Inside a router's closed beam, four guide blocks and a ball nut must be joined to the cutting head by one piece. Datum: the plane of the blocks' tops; x along the beam, y back, z up from the screw.
- Blocks, 40 long and 34 wide, at x ±36, z ±36; M4 threads 13 mm above and below each centre. The upper two set the alignment.
- Nut bracket: x 0 to 15, 56 high, its shimmed base at y 11, with M5 threads at x 7.5, z ±22. The screw runs at y -5. The nut's flange, 40 high and cut flat at y 7.5, fills x -6 to 0.
- A fixed bearing housing, 36 high and reaching y 8.5, enters from the left at the stroke's end.
- Two arms lie on the piece at z ±55, with M4 screws at y 10: at x -48, -16 and 48 on top, and at x -48, 16 and 48 below.
- End pads, 20 mm across, strike the sides at x ±56, y 11, z 42, with 1,700 N.

A cover closes the beam at y 27. Forty a year.

The blocks' tops must share one plane, so their seat is a single milled face on a 6061 plate, 112 x 110 x 22 mm. The cut leaves 20 mm behind the seat and, along the top edge, a lip 2 mm high. It lies on the upper two blocks and squares the carriage; the lower two follow their rail.

The screw runs only 5 mm in front of the blocks' plane, so its hardware has to sink into the plate. A channel 39 mm high and 11 mm deep runs the full length and lets the bearing housing in at the end of the stroke. A 25 x 62 mm pocket of the same depth takes the nut's flange and the bracket. Behind both, 9 mm of plate remains. The 8 mm counterbores of the four block screws at z ±23 just break into the channel's edges, in slits 0.5 mm wide; their 7 mm heads still bear all round.

Above the channel the sides stay solid, and there the end pads strike: 1,700 N on about 308 mm² is 5.5 MPa. All screw heads on the rear face are sunk, clear of the cover.

The part in FreeCAD (millimetres):

```python
"""Carriage back."""

import FreeCAD as App
import Part
from FreeCAD import Vector

FORE = Vector(0, -1, 0)
BOTH = (-1, 1)
PITCH = {3: 0.5, 4: 0.7, 5: 0.8, 6: 1, 8: 1.25}  # ISO 261 coarse
TAP_DRILL = {3: 2.5, 4: 3.3, 5: 4.2, 6: 5, 8: 6.8}
CLEARANCE = {3: 3.4, 4: 4.5, 5: 5.5, 6: 6.6, 8: 9}  # ISO 273 medium
COUNTERBORE = {3: 6, 4: 8, 5: 9.5, 6: 11, 8: 14}

# heights count from the rail's sole
GUIDE_15_BLOCK_W = 34
GUIDE_15_TOP = 24
GUIDE_15_HOLES = 26
RAIL_SEAT = 2
DATUM_H = 2
PLATE_T = 15  # thickness of the beam's plate, which carries the rails
NUT_FLANGE_T = 6
THRUST_W = 36
BRACKET_T = 15
X_BRACKET_W, X_BRACKET_BASE, X_BRACKET_SCREW = 56, 15.5, 22
SHIM_T = 0.5  # under each nut bracket; it is picked from 0.2 to 0.8 at assembly, to bring the nut in line with its screw
BEAM_Y = 660
BEAM_H = 108
BEAM_DEPTH = 64
BEAM_BACK, X_SCREW_Y = BEAM_Y + PLATE_T, BEAM_Y + BEAM_DEPTH / 2
RAIL_Z = 36
X_BLOCK_X = 36
HEAD_W = 112
CARRIAGE_H = BEAM_H + 2
BACK_T = 20
CARRIAGE_BACK = BEAM_BACK - RAIL_SEAT + GUIDE_15_TOP
ARM_BACK_X = (-48, -16, 48)
CHANNEL_W, CHANNEL_DEPTH, POCKET_R = THRUST_W + 3, X_SCREW_Y + X_BRACKET_BASE + SHIM_T - CARRIAGE_BACK, 4.5


def tapped(size, depth, into, at):
    """Blind tapped holes, each with the deeper drill that goes before the tap."""
    drill_depth = depth + round(2 * PITCH[size], 1)
    tools = []
    for p in at:
        tools.append(Part.makeCylinder(size / 2, depth, p, into))
        tools.append(Part.makeCylinder(TAP_DRILL[size] / 2, drill_depth, p, into))
    return tools


def cleared(size, depth, into, at, sunk):
    """Clearance holes with counterbores."""
    tools = []
    for p in at:
        tools.append(Part.makeCylinder(CLEARANCE[size] / 2, depth, p, into))
        tools.append(Part.makeCylinder(COUNTERBORE[size] / 2, sunk, p, into))
    return tools


def cut_holes(shape, table):
    """Cuts a table of hole patterns into a shape."""
    for tools in table.values():
        for tool in tools:
            shape = shape.cut(tool)
    return shape


def arm_screw_holes(xs, y):
    return {f"{edge} screws": tapped(4, 10, Vector(0, 0, -s), [Vector(s * x, y, s * CARRIAGE_H / 2) for x in xs]) for edge, s in (("bottom", -1), ("top", 1))}


BACK_HOLES = {
    "block screws": cleared(4, BACK_T, FORE, [Vector(a * X_BLOCK_X, BACK_T, b * RAIL_Z + c * GUIDE_15_HOLES / 2) for a in BOTH for b in BOTH for c in BOTH], 9),
    "bracket screws": cleared(5, BACK_T - CHANNEL_DEPTH, FORE, [Vector(BRACKET_T / 2, BACK_T, s * X_BRACKET_SCREW) for s in BOTH], 5.5),
    **arm_screw_holes(ARM_BACK_X, BACK_T / 2),
}


def back_channel():
    """Clears the thrust housing at the left end of the stroke."""
    length = HEAD_W + 20
    return Part.makeBox(length, CHANNEL_DEPTH, CHANNEL_W, Vector(-length / 2, 0, -CHANNEL_W / 2))


def back_pocket():
    """Takes the nut bracket and the nut's flange."""
    w, h = BRACKET_T + NUT_FLANGE_T + 4, X_BRACKET_W + 6
    x = (BRACKET_T - NUT_FLANGE_T) / 2
    pocket = Part.makeBox(w, CHANNEL_DEPTH, h, Vector(x - w / 2, 0, -h / 2))
    corners = [e for e in pocket.Edges if abs(e.Length - CHANNEL_DEPTH) < 1e-6]
    return pocket.makeFillet(POCKET_R, corners)


def back_seat():
    """Takes the four X blocks, and leaves a lip that lies on the upper two."""
    w, h = HEAD_W + 20, CARRIAGE_H + 8
    top = RAIL_Z + GUIDE_15_BLOCK_W / 2
    return Part.makeBox(w, DATUM_H, h, Vector(-w / 2, -DATUM_H, top - h))


back = Part.makeBox(HEAD_W, BACK_T + DATUM_H, CARRIAGE_H, Vector(-HEAD_W / 2, -DATUM_H, -CARRIAGE_H / 2))
back = back.cut(back_seat())
back = back.cut(back_channel())
back = back.cut(back_pocket()).removeSplitter()
back = cut_holes(back, BACK_HOLES)

result = back.removeSplitter()
Part.show(result)
```
